The bearing bore of a rotary stage is open underneath and needs closing against dirt and fingers. Heights are above the mounting face.

- Sits in a round recess, 52 mm across, whose floor is at 2.3 mm
- Three M2 threads in that floor, equally spaced on a 47 mm circle; pan heads are 1.6 mm high
- A fixed ring begins at 2.5 mm and a turning nut at 2.7 mm, so nothing may rise above the floor
- Nothing may touch the mounting face
- A 12 mm light path on the axis stays open
- No load; dry lab air; 600 a year

The screw heads settle the thickness. From the recess floor to the mounting face there are 2.3 mm, and the heads take 1.6, so at most 0.7 mm is left. A 0.5 mm sheet keeps the heads 0.2 mm clear of the face.

With no load to carry, a flat DC01 disc is enough, laser-cut without tooling and blackened against rust. Its 51.6 mm diameter leaves 0.2 mm all round in the recess. The centre hole matches the 12 mm light path, and three 2.2 mm holes pass the M2 screws.

The part in CadQuery (millimetres):

```python
"""Bottom cover. z = 0 is its underside, 1.8 mm above the mounting face."""

import math
import cadquery as cq

CLEAR = {1.6: 1.8, 2: 2.2, 2.5: 2.9}
LID_OD = 51.6
LID_T = 0.5
LID_PCD = 47
CENTRE_BORE = 12


def ring_of(pcd, count, start=0):
    """Places on a bolt circle."""
    return [(pcd / 2 * math.cos(a), pcd / 2 * math.sin(a)) for a in (math.radians(start + 360 * k / count) for k in range(count))]


LID_SCREWS = ring_of(LID_PCD, 3, 90)
inside = CENTRE_BORE
outside = LID_OD
thickness = LID_T
holes = LID_SCREWS
hole_d = CLEAR[2]

result = (
    cq.Workplane("XY")
    .circle(outside / 2)
    .circle(inside / 2)
    .pushPoints(holes)
    .circle(hole_d / 2)
    .extrude(thickness)
)
```
